Two rails join the front and rear halves of a drone's body past its tank; 3,000 a year. Measure x from the rail's middle toward the rear, and depth from its outer face.

Body plates lie above and below, 45 mm apart, and overlap the rail beyond x = ±86. M4 bolts pass through at x = −191, −157, −100, 97, 131 and 190, and 6 mm spring pins at x = −140 and 175, all 7 mm deep. The bolts run in 7 mm spacers. A cable duct, 12.5 × 26 mm, shares the inside. Its leads enter and leave through 36 mm grommets in the inner face at x = −128 and 160.

A tank guide needs M3 threads in the inner face at (−21, −17) and (21, 17), heights from mid-height on the right rail; on the left rail the two heights change sign. The canopy needs one in the outer face at x = −166, mid-height. Between the plates each rail alone bears up to 139 N m of upright bending. It may be 28 mm wide. Expect rain and spray.

A box section resists the bending and has room for the leads, and stock 6063-T6 box only has to be sawn, drilled in a jig and anodised. The 45 mm height is given. The width adds up: two 1.5 mm walls, a 13 mm lane for the duct, the 7 mm spacer and 2 mm beyond it make 25 mm.

Upright, the section has 54,000 mm⁴. At each of the guide's holes, near mid-length, 5 mm of the inner wall is missing. That leaves about 51,700 mm⁴, with the edge 23.2 mm from the neutral axis, so the stress is about 62 MPa, a little over a third of yield.

Thin walls can't hold a thread, so the three M3 points are drilled for blind rivet nuts. The 36 mm windows cut only the inner wall, and they lie where the plates help to carry the load. At 398 mm long, the rail leaves at least 8 mm from the last bolt's centre to its end. Turned over about its length, the same rail fits the other side.

CAD program (FreeCAD, mm):

```python
"""Side rail."""

import FreeCAD as App
import Part
from FreeCAD import Vector

RAIL_H, RAIL_W, RAIL_WALL, RAIL_HALF, RAIL_Y = 45, 25, 1.5, 199, 138.5
RAIL_BOLT_Y = RAIL_Y + 5.5  # off centre, which leaves a lane of 13 mm for the duct
RAIL_PINS = (-140, 175)
RAIL_PIN_D = 6
RAIL_WINDOWS, RAIL_WINDOW_D = (-128, 160), 36
M4_CLEAR = 4.5
GUIDE_HOLES = [(-21, -17), (21, 17)]
RIVET_NUT = {3: (5, 5.8, 8.5), 6: (9, 10, 14.5)}  # by thread: shank, small countersunk head and length
LEG_XS = (-174, 114)
SOCKET_BOLT = 17
RAIL_BOLTS = (LEG_XS[0] - SOCKET_BOLT, LEG_XS[0] + SOCKET_BOLT, -100, LEG_XS[1] - SOCKET_BOLT, LEG_XS[1] + SOCKET_BOLT, 190)
CANOPY_SCREW_X = -166


def box(inset=0.0):
    """The rail's full length, drawn in by inset on its four long sides."""
    width, height = RAIL_W - 2 * inset, RAIL_H - 2 * inset
    return Part.makeBox(2 * RAIL_HALF, width, height, Vector(-RAIL_HALF, -width / 2, -height / 2))


RAIL_NUTS = [(Vector(x, -RAIL_W / 2, z), Vector(0, -1, 0)) for x, z in GUIDE_HOLES] + [(Vector(CANOPY_SCREW_X, RAIL_W / 2, 0), Vector(0, 1, 0))]


def rivet_nut(d, seat, outward):
    """As delivered, without the bulge that setting gives it"""
    shank, head, length = RIVET_NUT[d]
    sink = (head - shank) / 2
    inward = outward * -1
    cone = Part.makeCone(head / 2, shank / 2, sink, seat, inward)
    return cone.fuse(Part.makeCylinder(shank / 2, length - sink, seat + inward * sink, inward))


def make_side_rail():
    """Drawn as the right rail; turned over, it is the left one. X runs to the rear from the rail's middle, Y outward from mid-width (the outer face is at Y = 12.5) and Z up from mid-height."""
    rail = box().cut(box(RAIL_WALL))
    holes = [
        Part.makeCylinder(d / 2, 2 * RAIL_H, Vector(x, RAIL_BOLT_Y - RAIL_Y, -RAIL_H))
        for d, xs in ((M4_CLEAR, RAIL_BOLTS), (RAIL_PIN_D, RAIL_PINS))
        for x in xs
    ]
    windows = [
        Part.makeCylinder(RAIL_WINDOW_D / 2, RAIL_WALL, Vector(x, -RAIL_W / 2, 0), Vector(0, 1, 0))
        for x in RAIL_WINDOWS
    ]
    nuts = [rivet_nut(3, seat, outward) for seat, outward in RAIL_NUTS]
    for tool in holes + windows + nuts:
        rail = rail.cut(tool)
    return rail.removeSplitter()


result = make_side_rail()
Part.show(result)
```
